Design the swinging arm body that carries eight read-write heads to the faces of four disks in a hard drive, 2,000,000 a year, for 5 to 60 °C and shocks of 300 g at rest. Heights run from the free face of the pivot cartridge's flange (13.4 mm across, 0.7 thick), with the drive's floor at -0.5 and its cover at 16.9: the disks, 1.27 mm thick, have their middles at 2.35, 5.95, 9.55 and 13.15, and their edges pass 9.75 mm from the pivot axis on the heads' side, and a coil in a moulded plastic holder lies opposite the heads from 6.3 to 8.7, starting 11.8 mm from the pivot axis. A sprung ring of 12 mm outside diameter grips the body on the cartridge; each head's 4.6 mm wide plate, with its beam 0.2 mm thick, is swaged by a 1.97 mm collar at 38.5 mm from the axis; an amplifier strip 6.7 mm wide is glued beside the hub, and the finished stack must balance on the pivot.

Five arms must reach between and outside four disks, light and stiff. Aluminium 6061-T6 is extruded to one outline, sawn to 15.5 mm and slit into arms. The flange's seat and both faces of every arm are cut in one set-up, which ties the heads' heights to the cartridge.

Each arm is 1.1 mm thick, 34 mm long and tapers to the plate's 4.6 mm. Between disks 2.33 mm apart it has 0.61 mm a side, or 0.41 mm past plate and beam. A plain strip of this size bends 0.19 mm at 300 g.

The 12 mm bore takes the ring, and a 13.6 x 0.7 mm counterbore takes the flange. A 2 mm hole at 38.5 mm receives the collars, and a 4 mm hole lightens each arm.

The outline also gives a flat for the amplifier, a lobe that helps the balance, and a dovetail for the coil holder. A groove 1.2 mm wide across the dovetail fills with plastic, so the holder can't slide along the pivot.

CAD program (FreeCAD, mm):

```python
"""Comb. z = 0 is the face towards the cover, and the flange's free face lies at z = 15.5, so a height in the brief is 15.5 - z.
DISK_Z, COMB_Z, COIL_Z and YOKE_SEAT_Z count from the outside of the drive's cover."""

from math import cos, radians, sin

import FreeCAD as App
import Part
from FreeCAD import Vector


def polar(radius, angle, centre=(0, 0)):
    return centre[0] + radius * cos(radians(angle)), centre[1] + radius * sin(radians(angle))


DISKS = 4
DISK_PITCH = 3.6
FIRST_DISK_Z = 4.55
DISK_Z = [FIRST_DISK_Z + k * DISK_PITCH for k in range(DISKS)]
ARM_T, COMB_R, COMB_BORE, ARM_ROOT_X, SWAGE_X, SWAGE_D = 1.1, 7.5, 12, 7, 38.5, 2
DOVETAIL_X, KEY_W, KEY_DEPTH, LOBE_AT, LOBE_R, ARM_HOLE_X, ARM_HOLE = -10.2, 1.2, 1, polar(7.3, 252), 2.6, 30, 4
COMB_H, COMB_Z = DISKS * DISK_PITCH + ARM_T, DISK_Z[0] - DISK_PITCH / 2 - ARM_T / 2
FLANGE_T = 0.7
FLANGE_BORE = 13.6
BORE_CHAMFER = 0.15
COIL_T = 2.4
YOKE_T = 3.5
YOKE_SEAT_Z = 17.6
MAGNET_T = 2.2
AIR_GAP = 0.5
COIL_Z = YOKE_SEAT_Z - YOKE_T - MAGNET_T - AIR_GAP - COIL_T


def prism(points, height):
    wire = Part.makePolygon([Vector(x, y, 0) for x, y in points + points[:1]])
    return Part.Face(wire).extrude(Vector(0, 0, height))


def comb_section():
    """The extruded section: hub, tapered arm, flat for the preamplifier, a lobe that balances it, and dovetail for the coil holder."""
    hub = Part.makeCylinder(COMB_R, COMB_H)
    arm = prism(
        [(0, -6.4), (ARM_ROOT_X, -5.7), (SWAGE_X + 2.5, -2.3), (SWAGE_X + 2.5, 2.3), (12, 5.2), (ARM_ROOT_X, COMB_R), (0, COMB_R)],
        COMB_H,
    )
    dovetail = prism([(-7, -1.7), (-7, 1.7), (DOVETAIL_X, 3.4), (DOVETAIL_X, -3.4)], COMB_H)
    lobe = Part.makeCylinder(LOBE_R, COMB_H, Vector(*LOBE_AT, 0))
    section = hub.fuse(arm).fuse(dovetail).fuse(lobe).removeSplitter()
    edges = [e for e in section.Edges if e.BoundBox.ZLength > COMB_H / 2 and abs(e.CenterOfMass.x) > 1]
    return section.makeFillet(0.8, edges)


def holder_key():
    """A groove across the dovetail; the coil holder fills it, and so can't slide along the pivot. z = 0 is the holder's face."""
    return Part.makeBox(KEY_DEPTH + 0.5, 8, KEY_W, Vector(DOVETAIL_X - 0.5, -4, (COIL_T - KEY_W) / 2))


comb = comb_section()
comb = comb.cut(Part.makeCylinder(COMB_BORE / 2, COMB_H + 2, Vector(0, 0, -1)))
comb = comb.cut(Part.makeCylinder(FLANGE_BORE / 2, FLANGE_T + 1, Vector(0, 0, COMB_H - FLANGE_T)))
chamfer_r = COMB_BORE / 2 + BORE_CHAMFER
comb = comb.cut(Part.makeCone(0, chamfer_r, chamfer_r, Vector(0, 0, COMB_H - FLANGE_T - chamfer_r)))
for x, d in ((SWAGE_X, SWAGE_D), (ARM_HOLE_X, ARM_HOLE)):
    comb = comb.cut(Part.makeCylinder(d / 2, COMB_H + 2, Vector(x, 0, -1)))

for k in range(DISKS):
    disk_slot = Part.makeBox(40, 20, DISK_PITCH - ARM_T, Vector(ARM_ROOT_X, -10, ARM_T + k * DISK_PITCH))
    comb = comb.cut(disk_slot)

result = comb.cut(holder_key().translated(Vector(0, 0, COIL_Z - COMB_Z))).removeSplitter()
Part.show(result)
```
